Inside a hollow wing with 1 mm plastic skins, a rib must hold the two skins apart just inboard of the elevon servo's bay. It stands square to the elevon's hinge line, which is the datum. The main spar's rear face is 55 mm ahead of that line, where the skins are about 13 mm apart inside; they meet 42 mm behind it. A flat lead of three cores, 3.4 mm wide, crosses the rib 38 mm ahead of the line, at mid-height. A light rear spar butts on the rib's outboard face 6 mm ahead of the line. The servo's opening in the lower skin begins 4 mm outboard of the rib's middle plane. Air load at 4 g is only about 2 N, but the rib lies behind the balance point, so every gram counts. All faces are bonded with epoxy. 120 a year, for left and right wings.

With about 2 N to carry, this rib mainly keeps the skins in shape, so lightness decides. I take rigid PVC foam sheet, 3 mm thick. It is routed, because a laser would burn it to acid fumes.

The outline runs from the spar's rear face back to where only 2.5 mm of depth is left, about 80 mm in all. Further aft the foam would be too thin to handle, and the skins nearly touch there anyway. Top and bottom follow the skins with 0.18 mm for glue. At 3 mm thick, its outboard face stays 2.5 mm clear of the servo's opening.

A 5 mm hole at mid-depth passes the lead and leaves more than 3 mm of foam above and below. The piece is flat and cut square, so one shape serves both wings.

CAD program (FreeCAD, mm):

```python
"""Servo rib."""

import math

import FreeCAD as App
import Part
from FreeCAD import Vector

PLANFORM = [
    (0, 0, 361, 58, 4.5, 0),
    (95, 9, 352, 53, 4.5, 0),
    (188, 23, 333, 42, 4.3, 0),
    (270, 43, 305, 30, 3.7, 0),
    (350, 67, 268, 21.5, 3, 0.2),
    (440, 97, 251, 16.6, 2.5, 0.6),
    (540, 132, 262, 14.4, 2.2, 1.1),
    (1000, 292, 395, 9.6, 1.5, 3.6),
]
TAPER_Y, TIP_Y = PLANFORM[-2][0], PLANFORM[-1][0]  # straight taper between these
SEAM_Y = 188
WING_WALL = 1.0
EDGE = 0.6  # half the thickness of the trailing edge
BOND = 0.18  # bond line between a skin and what lies inside it
WING_INSET = WING_WALL + BOND
PLY = 3
SPAR_CHORD = 0.27
LEAD_D = 5
LEAD_U = -38
HINGE_CHORD = 0.72
ELEVON_Y = 552
SERVO_RIB_V = -62


def solve(f, lo, hi):
    """Where f, which rises from lo to hi, passes zero."""
    for _ in range(26):
        lo, hi = (lo, (lo + hi) / 2) if f((lo + hi) / 2) > 0 else ((lo + hi) / 2, hi)
    return (lo + hi) / 2


def steps(a, b, count):
    return [a + (b - a) * k / count for k in range(count + 1)]


def fair_slopes(column):
    """Slopes of a batten through one column of the planform: level at the centre line, straight along the taper."""
    widths = [b[0] - a[0] for a, b in zip(PLANFORM, PLANFORM[1:])]
    rates = [(b[column] - a[column]) / w for a, b, w in zip(PLANFORM, PLANFORM[1:], widths)]
    slopes = [0, *rates[1:], rates[-1]]
    for k in list(range(1, len(PLANFORM) - 2)) * 20:
        left, right = widths[k - 1], widths[k]
        slopes[k] = (right * (3 * rates[k - 1] - slopes[k - 1]) + left * (3 * rates[k] - slopes[k + 1])) / (2 * (left + right))
    return slopes


SLOPES = {c: fair_slopes(c) for c in range(1, 6)}


def station(y):
    """Leading edge, trailing edge, thickness, camber and drop at y."""
    k = min(sum(row[0] <= abs(y) for row in PLANFORM), len(PLANFORM) - 1)
    a, b = PLANFORM[k - 1], PLANFORM[k]
    width = b[0] - a[0]
    t = (abs(y) - a[0]) / width
    return [(1 - t) ** 2 * ((1 + 2 * t) * a[c] + t * width * SLOPES[c][k - 1])
            + t * t * ((3 - 2 * t) * b[c] + (t - 1) * width * SLOPES[c][k]) for c in range(1, 6)]


def contour(s, y, face):
    """x and z on the upper (1) or lower (-1) face, at s squared of the chord: NACA four-digit thickness on a reflexed mean line."""
    nose, tail, thick, camber, drop = station(y)
    c = s * s
    half = 5 * thick * (0.2969 * s - 0.126 * c - 0.3516 * c**2 + 0.2843 * c**3 - 0.1036 * c**4) + EDGE * c
    return nose + (tail - nose) * c, face * half + (1 - c) * (camber * c * (0.85 - c) / 0.1155 - drop)


def skin_point(s, y, face, depth):
    """The same, depth under the surface."""
    x, z = contour(s, y, face)
    (x0, z0), (x1, z1) = contour(s - 1e-4, y, face), contour(s + 1e-4, y, face)
    (xa, za), (xb, zb) = contour(s, y - 0.5, face), contour(s, y + 0.5, face)
    run = face * math.hypot(x1 - x0, z1 - z0)
    out_x, out_z = (z0 - z1) / run, (x1 - x0) / run
    depth *= math.hypot(1, out_x * (xb - xa) + out_z * (zb - za))
    return x - out_x * depth, z - out_z * depth


def skin_z(x, y, face, depth):
    return skin_point(solve(lambda s: skin_point(s, y, face, depth)[0] - x, 0, 1), y, face, depth)[1]


def chord_x(share, y):
    return contour(math.sqrt(share), y, 1)[0]


def taper_line(share):
    """A point and the sweep of the straight line at one share of the chord."""
    return chord_x(share, ELEVON_Y), math.atan2(chord_x(share, TIP_Y) - chord_x(share, TAPER_Y), TIP_Y - TAPER_Y)


HINGE_X, HINGE_SWEEP = taper_line(HINGE_CHORD)
SPAR_X, SPAR_SWEEP = taper_line(SPAR_CHORD)


def hinge_plan(u, v):
    return HINGE_X + u * math.cos(HINGE_SWEEP) + v * math.sin(HINGE_SWEEP), ELEVON_Y - u * math.sin(HINGE_SWEEP) + v * math.cos(HINGE_SWEEP)


def spar_x(y):
    return SPAR_X + (y - ELEVON_Y) * math.tan(SPAR_SWEEP)


def spline(points):
    curve = Part.BSplineCurve()
    curve.interpolate(points)
    return curve.toShape()


class Web:
    """An upright sheet on a line in plan. Its own x runs along that line, its own y is up."""

    def __init__(self, x, y, heading, inset=WING_INSET):
        self.x, self.y, self.dx, self.dy, self.inset = x, y, math.cos(heading), math.sin(heading), inset

    def edge(self, t, face):
        """How far the square-cut edge may reach toward that skin."""
        return face * min(face * skin_z(self.x + t * self.dx + k * self.dy, self.y + t * self.dy - k * self.dx, face, self.inset) for k in (-PLY / 2, PLY / 2))

    def depth(self, t):
        return self.edge(t, 1) - self.edge(t, -1)

    def tail(self, start):
        return solve(lambda t: 2.5 - self.depth(t), start, start + 400)

    def outline(self, t0, t1):
        top, bottom = ([Vector(t, self.edge(t, face), 0) for t in steps(t0, t1, 20)] for face in (1, -1))
        return Part.Face(Part.Wire([
            spline(bottom),
            Part.makeLine(bottom[-1], top[-1]),
            spline(top),
            Part.makeLine(top[0], bottom[0]),
        ]))


def hinge_rib(v):
    return Web(*hinge_plan(0, v), -HINGE_SWEEP)


SPAR = Web(spar_x(SEAM_Y + 0.6), SEAM_Y + 0.6, math.pi / 2 - SPAR_SWEEP)


def sheet(outline, thickness=PLY):
    """A flat piece, centred on its plane."""
    return outline.translated(Vector(0, 0, -thickness / 2)).extrude(Vector(0, 0, thickness))


def behind_spar_x(y):
    return spar_x(y) + PLY / 2 / SPAR.dy


def behind_spar(v):
    """u where a rib meets the spar's rear face."""
    clear = lambda u, k: hinge_plan(u, v + k)[0] - behind_spar_x(hinge_plan(u, v + k)[1])
    return solve(lambda u: min(clear(u, k) for k in (-PLY / 2, PLY / 2)), -100, 0)


def lead_z(v):
    return (hinge_rib(v).edge(LEAD_U, 1) + hinge_rib(v).edge(LEAD_U, -1)) / 2


v = SERVO_RIB_V

web = hinge_rib(v)

hole = Part.makeCylinder(LEAD_D / 2, PLY, Vector(LEAD_U, lead_z(v), -PLY / 2))
result = sheet(web.outline(behind_spar(v), web.tail(-20))).cut(hole)
Part.show(result)
```
